A control cabinet needs a lid that is also the operator's desk. It carries the screen and all controls, and the stop button gets hit hard. Distances run from the front edge and the middle.

- The cabinet is 390 wide. The top is level for 397, then falls at 29° to the back wall's outer face, 744 from the front edge.
- The back wall's vertical corners have an outer radius of 35.
- On the slope, measured down from the bend: a screen at 135 (face 346 x 214, body behind 310 x 178, M4 screws at 330 x 198); four buttons at 275, 90 apart; a stop button at 340, 105 to the right of an operator who faces the slope; a main switch at 340, 105 to the left.
- On the level part: two lamps, 262 from the front edge, at ±133.
- Buttons, switch and lamps have 22 mm necks.
- Yearly need: 200.

A single fold turns one sheet into roof and desk, and leaves no seam between them where water could enter. It is 1.5 mm DC01, cut by laser and bent once by 29° with an inner radius of 1.5.

The screen's opening is 314 x 182. Its body passes with 2 on each side, and its face laps the edge by 16. About 38 of sheet remains between this opening and the row of button holes, so the desk isn't cut in two.

The stop button sits 57 from the lower edge, close to the back wall that props the sheet when it is hit. All eight device holes are 22.3, so one size serves buttons, switch and lamps.

A slope cuts the back wall's round corners as ellipses, with half axes of 35 and 40. An arc of radius 37 on the lower corners follows them closely enough to weld and grind.

CAD program (build123d, mm):

```python
"""Cabinet top. Its front edge lies at y = 128, its middle at x = 0 and the upper face of its level part at z = 1037; y runs toward the back wall."""

import math
from collections import namedtuple
from itertools import groupby
from build123d import *

LEAD_IN = 0.5  # chamfer at the mouth of a seat
SHEET, ROOF_Z, CABINET_W = 1.5, 1037, 390
JOINT_Y = 128
SLOPE_Y = 525
BACK_Y = 872
SLOPE = 29
CORNER_R = 35
LAMP_X, LAMP_Y, PANEL_HOLE = 133, 390, 22.3
PITCH = {2.5: 0.45, 3: 0.5, 4: 0.7, 5: 0.8, 6: 1, 8: 1.25, 10: 1.5, 12: 1.75, 16: 2, 22: 1.5, 32: 1.5}
CORE = {2.5: 2.05, 3: 2.5, 4: 3.3, 5: 4.2, 6: 5, 8: 6.8, 10: 8.5, 12: 10.2, 16: 14, 22: 20.5}
CLEAR = {2.5: 2.9, 3: 3.4, 4: 4.5, 5: 5.5, 6: 6.6, 8: 9, 10: 11, 12: 13.5}
X, Y, Z = Vector(1, 0, 0), Vector(0, 1, 0), Vector(0, 0, 1)
DOWN = (Align.CENTER, Align.CENTER, Align.MAX)
HALF = CABINET_W / 2
Bore = namedtuple("Bore", "kind at way d depth")  # kind: drill, spot (flat floor), sink, ream, tap (blind), thread (through), fine (through)


def level(z, way=1):
    """A level plane that looks up or down."""
    return Plane((0, 0, z), X, Z * way)


def grid(w, h, at=(0, 0), nx=2, ny=2):
    return [(at[0] + w * (i - (nx - 1) / 2), at[1] + h * (k - (ny - 1) / 2)) for i in range(nx) for k in range(ny)]


def bores(kind, plane, points, d, depth):
    return [Bore(kind, plane.from_local_coords((x, y, 0)), -plane.z_dir, d, depth) for x, y in points]


def drill(holes):
    """Cuts holes into the part that is being built. Threads are plain; a blind one has the tap's run-out under it."""
    for (kind, d, depth), some in groupby(holes, lambda h: (h.kind, h.d, h.depth)):
        with Locations([Plane(h.at, z_dir=-h.way).location for h in some]):
            if kind == "sink":
                Cone(d / 2 - depth, d / 2, depth, align=DOWN, mode=Mode.SUBTRACT)
            else:
                Cylinder(d / 2, depth, align=DOWN, mode=Mode.SUBTRACT)
            if kind == "tap":
                Cylinder(CORE[d] / 2, depth + 2 * PITCH[d], align=DOWN, mode=Mode.SUBTRACT)
            if kind == "ream":
                Cone(d / 2 - LEAD_IN, d / 2 + LEAD_IN, 2 * LEAD_IN, align=DOWN, mode=Mode.SUBTRACT)


def folded(plane, points, t, r):
    """Section of folded sheet, from the line through the middle of its thickness; r is the inner radius."""
    with BuildSketch(plane) as cut:
        with BuildLine():
            FilletPolyline(*points, radius=r + t / 2)
        trace(line_width=t)
    return cut.sketch


def moved(points, by):
    return [(x + by[0], y + by[1]) for x, y in points]


TAN, COS = math.tan(math.radians(SLOPE)), math.cos(math.radians(SLOPE))
CONSOLE = Plane((0, SLOPE_Y, ROOF_Z), X, Z + Y * TAN)  # its y runs down the slope
SCREEN_AT = (0, 135)
SCREEN_SIZE = (346, 214)
SCREEN_SCREWS = grid(330, 198)
BUTTONS, SWITCH_ON_DESK, STOP_ON_DESK = grid(90, 0, (0, 275), nx=4, ny=1), (105, 340), (-105, 340)
LAMPS = grid(2 * LAMP_X, 0, (0, LAMP_Y), ny=1)

run = (BACK_Y - SLOPE_Y) / COS
end = CONSOLE.from_local_coords((0, run, -SHEET / 2))
with BuildPart() as top:
    extrude(folded(Plane.YZ, [(JOINT_Y, ROOF_Z - SHEET / 2), (SLOPE_Y - SHEET / 2 * (1 / COS - 1) / TAN, ROOF_Z - SHEET / 2), (end.Y, end.Z)], SHEET, SHEET), HALF, both=True)
    fillet(top.edges().filter_by(Axis((0, 0, 0), CONSOLE.z_dir)).sort_by(Axis.Y)[-2:], CORNER_R + 2)
    with BuildSketch(CONSOLE), Locations(SCREEN_AT):
        RectangleRounded(SCREEN_SIZE[0] - 32, SCREEN_SIZE[1] - 32, 3)
    extrude(amount=-SHEET, mode=Mode.SUBTRACT)
    drill(bores("drill", CONSOLE, moved(SCREEN_SCREWS, SCREEN_AT), CLEAR[4], SHEET) + bores("drill", CONSOLE, [*BUTTONS, SWITCH_ON_DESK, STOP_ON_DESK], PANEL_HOLE, SHEET)
          + bores("drill", level(ROOF_Z), LAMPS, PANEL_HOLE, SHEET))

result = top.part
```
